Inside a robot's elbow cover, eleven lines must be held so firmly that the elbow's 267° of travel twists only the free loop beyond. A steel saddle, 54 mm wide and 26 mm high inside and 14 mm long, presses the part onto a flat floor; from the middle of that room, with y away from the floor, a 4 mm line lies at the centre, eight lie on a 5.6 mm radius at −138°, −90° and −42° (4.5 mm) and at 3°, 46.5°, 90°, 133.5° and 177° (4 mm), a 4.5 mm line lies at (8.6, −5) and a 4 mm line at (−7.7, 5.4). The lines are already laid when the part goes on, the space is dry but may see grease, and 300 are needed a year.

Cables and air tubes must be gripped without being crushed, so the part is soft: NBR, which stands grease, cut from 8 mm sheet. That thickness fits under the 14 mm saddle.

The block is 54 mm wide like the saddle, but 27.5 mm high in a 26 mm room. Screwing the saddle down squeezes it by 1.5 mm, and that squeeze is the grip. Alone, it would miss the line in the centre, which has 1.6 mm free above it and 1.35 mm below, 2.95 mm together, and would stay loose. Each cushion therefore comes with a sleeve of soft NBR tube, 4 mm in bore, 8 mm outside and 14 mm long, slit lengthwise, which goes round that line first; its 2 mm wall is 0.4 to 0.65 mm thicker than the gaps, so it presses on all eight lines around it. One window follows the outline of all eleven lines together and bridges the narrow gaps between them. Separate holes would leave webs too thin to cut, as neighbouring lines almost touch.

A 1 mm slit runs from the window to the edge facing the floor, so the rubber opens round lines that are already in place, and the floor then keeps it shut. About 6 mm of rubber stays above and below the bundle.

CAD program (FreeCAD, mm):

```python
"""Elbow cushion."""

import math
import FreeCAD as App
import Part
from FreeCAD import Vector


def polar(radius, angles, centre=(0, 0)):
    return [(centre[0] + radius * math.cos(math.radians(a)), centre[1] + radius * math.sin(math.radians(a))) for a in angles]


SADDLE = (54, 26)
CUSHION_T = 8
CUSHION_SQUEEZE = 1.5
SLIT = 1
POWER_D, ENCODER_D, AIR_D, SIGNAL_D, EARTH_D = (6.5, 6.5, 5.5, 4.5, 4.5, 4.5), 4, 4, 4.5, 3  # thin-walled FEP cores in a low-friction sleeve, as in hollow wrists
RING = polar(5.6, (-138, -90, -42, 3, 46.5, 90, 133.5, 177))  # eight lines round a ninth go on to the forearm; those beside them end at the motors of axes 2 to 4
# Each lane is (u, v, d)
POWER_LANES = {axis: (*at, POWER_D[axis - 1]) for axis, at in enumerate([(-10, -3), (10.5, 0), (8.6, -5), RING[0], RING[2]], 2)}
ENCODER_LANES = {axis: (*at, ENCODER_D) for axis, at in enumerate([(-10.5, 2.5), (8.5, 4.6), (-7.7, 5.4), RING[7], RING[3]], 2)}
AIR_LANES = [(*at, AIR_D) for at in (RING[6], RING[5], (0, 0), RING[4])]
USER_LANE, EARTH_LANE = (*RING[1], SIGNAL_D), (-7, -6.8, EARTH_D)


def make_saddle_rubber():
    width, height = SADDLE[0], SADDLE[1] + CUSHION_SQUEEZE
    plate = Part.makeBox(width, height, CUSHION_T, Vector(-width / 2, -height / 2, 0))
    uprights = [e for e in plate.Edges if e.BoundBox.ZLength > CUSHION_T / 2]
    return plate.makeFillet(3, uprights)


def lanes_to(axis):
    """The lines that are still in the harness on its way to that axis's motor."""
    return [lanes[k] for lanes in (POWER_LANES, ENCODER_LANES) for k in lanes if k >= axis] + [USER_LANE, *AIR_LANES] + [EARTH_LANE] * (axis == 2)


def crossing(a, b, reach):
    """The outer point where two neighbouring lines, swollen by reach, meet; b follows a counterclockwise."""
    start, end = Vector(a[0], a[1], 0), Vector(b[0], b[1], 0)
    ra, rb = a[2] / 2 + reach, b[2] / 2 + reach
    span = (end - start).Length
    along = (end - start) * (1 / span)
    outward = Vector(along.y, -along.x, 0)
    s = (span ** 2 + ra ** 2 - rb ** 2) / (2 * span)
    return start + along * s + outward * math.sqrt(ra ** 2 - s ** 2)


def bundle_window(lines, reach=1.5):
    """The outline of lines that lie together, with the hollows between them rounded to reach."""
    rim = sorted([line for line in lines if line[:2] != (0, 0)], key=lambda line: math.atan2(line[1], line[0]))
    count = len(rim)
    meets = [crossing(rim[i], rim[(i + 1) % count], reach) for i in range(count)]
    edges = []
    for i, (u, v, d) in enumerate(rim):
        centre = Vector(u, v, 0)
        before, after = meets[i - 1] - centre, meets[i] - centre
        a0 = math.atan2(before.y, before.x)
        sweep = (math.atan2(after.y, after.x) - a0) % (2 * math.pi)
        first, middle, last = [
            centre + Vector(math.cos(a), math.sin(a), 0) * (d / 2)
            for a in (a0, a0 + sweep / 2, a0 + sweep)
        ]
        edges.append(Part.Arc(first, middle, last).toShape())

        # Hollow between this line and the next
        u2, v2, d2 = rim[(i + 1) % count]
        n1 = (centre - meets[i]).normalize()
        n2 = (Vector(u2, v2, 0) - meets[i]).normalize()
        inward = (n1 + n2).normalize()
        edges.append(Part.Arc(last, meets[i] + inward * reach, meets[i] + n2 * reach).toShape())
    return Part.Face(Part.Wire(edges))


# The line in the centre wears a slit sleeve of 4 x 8 rubber tube, which fills the room inside the ring of eight.
window = bundle_window(lanes_to(4)).extrude(Vector(0, 0, CUSHION_T))
# The rubber opens round the lines by a slit along Y. Its saddle squeezes it onto them.
slit = Part.makeBox(SLIT, SADDLE[1], CUSHION_T, Vector(-SLIT / 2, -SADDLE[1], 0))
result = make_saddle_rubber().cut(window).cut(slit)
Part.show(result)
```
